- Tyre for the free-running wheels of a 60 g toy that is built as a robot or as a car.
- Rim: 11.0 mm across and 10.8 mm wide. A groove in the middle is 2.4 mm wide, with its floor at 10.0 mm diameter. Datum: the rim's axis and its mid-plane.
- Beside it: another wheel on a parallel axis 28.8 mm away.
- Load: about 0.15 N per wheel when all four roll, plus a child's hand pressing down.
- It should grip on smooth tables, look like a car tyre, stay on in play, and go on by hand.
- Chewing and wet hands are to be expected.
- Quantity: 400,000 a year.

Grip and fitting by hand both call for something soft. TPE stretches like rubber but runs in ordinary injection moulds with short cycles, which suits 400,000 a year. Since it will be chewed, the grade is a SEBS compound of about 60 Shore A that is sold for toys, free of phthalates and within the limits of EN 71-3. It is ordered with its maker's certificate for both.

A tyre that goes on by hand also comes off by hand. At 20 by 10.8 mm it fits wholly inside the 31.7 mm small-parts cylinder, so a small child could choke on it. No tyre for this rim avoids that, so the toy is sold only for children of three and over. Its box carries the warning: "Warning! Not suitable for children under 3 years. Small parts. Choking hazard."

The bore is 10.6 mm, so the tyre sits on the 11.0 mm rim with about 4 percent of stretch. A bead inside, 2.2 mm wide, drops into the 2.4 mm groove and stops the tyre from walking off sideways. To get there it stretches by a tenth, from 10 to 11 mm.

Outside it is 20 mm across, which leaves 8.8 mm to the next wheel. The tread has two rows of 15 blocks, 1.4 mm deep and staggered by half a step. The mould parts between the rows, so each half draws its own row without undercuts. The gate's scar lies in a pit in the side wall, away from tread and bead.

The part in CadQuery (millimetres):

```python
"""Tyre, of a SEBS-based TPE for toys, about 60 Shore A. It is a small part: the toy's box carries the warning for children under three."""

import math
import cadquery as cq

PLAY = 0.1  # off each side of the bead, in the rim's groove
STUD_LEAD = 0.3
DRAFT = 0.6  # degrees, on the bore, which widens toward both ends
LEAN = math.tan(math.radians(DRAFT))
PIT, PIT_DEEP = 2.2, 0.3
RIM = 11.0
RIM_WIDE = 10.8
BEAD, BEAD_WIDE = 10.0, 2.4
TYRE, TYRE_CAMBER, TYRE_SHOULDER, TREAD_DEEP = 20.0, 0.1, 1.3, 1.4
BLOCKS, BLOCK_WIDE = 15, 1.5
TYRE_GATE = 7.1  # radius of the gate's pit in the side wall
TYRE_STRETCH = 0.4  # by which the tyre's bore is smaller than the rim


def pit(at):
    """Room for the scar of a pin gate, at that point of a face."""
    return cq.Workplane("XY", origin=at).circle(PIT / 2).extrude(PIT_DEEP, both=True)


def make_tyre():
    """Axis z, middle on z = 0. Two staggered rows of blocks; a bead inside holds it on the rim."""
    half, bore, crown = RIM_WIDE / 2, (RIM - TYRE_STRETCH) / 2, TYRE / 2
    bead = BEAD_WIDE / 2 - PLAY
    wall = [
        (BEAD / 2, bead),
        (bore, bead),
        (bore + half * LEAN, half - STUD_LEAD),
        (bore + STUD_LEAD, half),
        (crown - TYRE_SHOULDER, half),
        (crown - TYRE_CAMBER, half - TYRE_SHOULDER),
    ]
    tyre = (
        cq.Workplane("XZ")
        .polyline([(r, -z) for r, z in wall] + [(crown, 0)] + wall[::-1])
        .close()
        .revolve(360, (0, 0, 0), (0, 1, 0))
    )
    for way, start in ((1, 0), (-1, 180 / BLOCKS)):
        blocks = (
            cq.Workplane("XY")
            .polarArray(crown - TREAD_DEEP / 2, start, 360, BLOCKS)
            .rect(2 * TREAD_DEEP, BLOCK_WIDE)
            .extrude(way * half)
        )
        grooves = (
            cq.Workplane("XY")
            .circle(crown + TREAD_DEEP)
            .circle(crown - TREAD_DEEP)
            .extrude(way * half)
            .cut(blocks)
        )
        tyre = tyre.cut(grooves)
    return tyre.cut(pit((TYRE_GATE, 0, half)))


result = make_tyre()
```
